Between a welding torch's aluminium clamp and the steel lug it swivels on, one part per machine, 300 a year, has to carry the torch and keep welding current out of the lug. Taking the swivel axis as datum, the lug is 5 mm thick with an 8.2 mm hole for an M8 clamping screw and an arc slot of 12 mm radius, 5.3 mm wide, that limits the angle by means of a 5 mm pin straight above the axis, which sits 13.5 mm deep in this part; the clamp is 36 × 38 mm, centred 32 mm below the axis, held by two M4 screws at 11 mm across and 14 mm up and down on one diagonal, and its two M5 screws can stick out 8.2 mm behind it, 14 mm above and below its centre. Torch and hose pull with 15 N about 115 mm from the axis, and the arc's heat and spatter are some 200 mm away.

The part must insulate, stand heat and hold threads. Phenolic laminate does all three and is milled from sheet, while many thermoplastics would creep under the clamping screw when warm.

Its outline is the clamp's 36 mm width, run up into a half round of 18 mm radius about the swivel axis. Thickness is 15 mm. That buries a 14 mm long M8 steel insert in an 11 mm hole, because a screw tightened daily would wear a thread cut in laminate.

Metal from the two sides must not meet. The clamp's edge ends 7 mm from the insert. Blind holes 9 mm deep take the tips of the M5 screws and leave about 4 mm of laminate under their drill points. The M4 threads run through, but 9 mm of screw leaves 6 mm of air behind it.

If the swivel slips, 15 N at 115 mm puts about 144 N on the 5 mm stop pin. Its reamed hole runs the full thickness, and with the load 2.5 mm outside the hole the pressure peaks at about 11 MPa, which the laminate bears.

CAD program (CadQuery, mm):

```python
"""Near insulator.

The origin lies on the swivel axis, at the lug's face; Y points up from the axis, Z from the lug to the clamp.
"""

import cadquery as cq

BOTH = (-1, 1)
STOP_R = 12
STOP_SEAT = 4.96
NEAR_OFFSET = 32
NEAR_INSULATOR_T = 15
STOP_PINS = [(0, STOP_R), (-STOP_R, 0)]
INSERT_HOLE = 11
JAW = (36, 38, 12)
JAW_SCREW_X = 11
JAW_SCREW_Y = 14

CLEARANCE = {3: 3.4, 4: 4.5, 5: 5.5, 6: 6.6, 8: 8.5}


def cap_screw_room(y, z):
    """Takes the tips of the clamp's two M5 screws."""
    d = CLEARANCE[5]
    room = (
        cq.Workplane("XZ")
        .polyline([(0, 0), (d / 2, 0), (d / 2, -9), (0, -9 - 0.3 * d)])
        .close()
        .revolve(360, (0, 0, 0), (0, 1, 0))
    )
    low, high = [room.translate((0, y + s * JAW_SCREW_Y, z)) for s in BOTH]
    return low.union(high)


piece = (
    cq.Workplane("XY")
    .moveTo(-JAW[0] / 2, 0)
    .lineTo(-JAW[0] / 2, -NEAR_OFFSET - JAW[1] / 2)
    .lineTo(JAW[0] / 2, -NEAR_OFFSET - JAW[1] / 2)
    .lineTo(JAW[0] / 2, 0)
    .threePointArc((0, JAW[0] / 2), (-JAW[0] / 2, 0))
    .close()
    .extrude(NEAR_INSULATOR_T)
    .faces(">Z")
    .workplane(origin=(0, 0, 0))
    .pushPoints([(0, 0)])
    .hole(INSERT_HOLE)
    .pushPoints(STOP_PINS[:1])
    .hole(STOP_SEAT)
    .edges(cq.selectors.RadiusNthSelector(0))
    .chamfer(0.3)
)
piece = piece.cut(cap_screw_room(-NEAR_OFFSET, NEAR_INSULATOR_T))
piece = (
    piece.faces(">Z")
    .workplane(origin=(0, 0, 0))
    .pushPoints([(s * JAW_SCREW_X, s * JAW_SCREW_Y - NEAR_OFFSET) for s in BOTH])
    .hole(4)
)

result = piece
```
